A robot's camera head is a box that turns on a neck. This piece joins the two and closes the box from below.
- Neck: 80 mm top face, 12.5 bore for wires, four M5 threads on a 56 mm circle.
- Box: a tube of 108 x 110 outside with 4 mm bevelled corners. M4 threads in its end at x ±47.5, y ±36.
- Inside, a motor bracket stands flat on the piece, with two M4 screws at x 8, y ±22. A cable grommet in its middle has a lip 14.5 across that sticks out 2.5 below.
- The head weighs about 8 kg, centred some 130 above the neck. Allow 5 g.
- Rain and hose spray from all sides.

5 g on 8 kg, 130 up, makes 51 N m at the neck, or about 650 N on each of two screws. That is easy for M5, so the thickness follows from the fastenings. I choose 8 mm of 6061. A countersunk M5 sinks 2.9 and leaves 5 under its seat, and the bracket's M4 threads get their full 8 mm with no nuts below.

The neck's screws must be countersunk, because the motor bracket stands flat on top of them. The box's four screws come from below through 4.5 holes, into the threads in its end.

The centre hole is 16.5, wider than the neck's bore, to let the grommet's lip hang free.

The outline repeats the box with its bevelled corners, so the joint is flush and can be bedded in sealant. The plate is milled all over, since both faces have to seal or carry something square.

The part in CadQuery (millimetres):

```python
"""Head floor."""

import cadquery as cq

CLEAR = {3: 3.4, 4: 4.5, 5: 5.5, 6: 6.6, 8: 9, 10: 11, 12: 13}
NECK_PCD = 56
HEAD_BOX = (108, 110)
HEAD_PLATE_T = 8
HEAD_SIDE = 13
HEAD_SCREWS = [(s * (HEAD_BOX[0] - HEAD_SIDE) / 2, y) for s in (1, -1) for y in (-36, 36)]
TILT_FEET = [(8, -22), (8, 22)]

result = (
    cq.Workplane("XY")
    .box(*HEAD_BOX, HEAD_PLATE_T, centered=(True, True, False))
    .edges("|Z")
    .chamfer(4)
    .faces(">Z")
    .workplane(origin=(0, 0, HEAD_PLATE_T))
    .tag("top")
    .hole(16.5)
    # The seat and the clearance hole of an ISO 10642 screw.
    .workplaneFromTagged("top")
    .polarArray(NECK_PCD / 2, 45, 360, 4)
    .cskHole(CLEAR[5], 2 * 1.12 * 5, 90)
    .workplaneFromTagged("top")
    .pushPoints(HEAD_SCREWS)
    .hole(CLEAR[4])
    .workplaneFromTagged("top")
    .pushPoints(TILT_FEET)
    .hole(4)
)
```
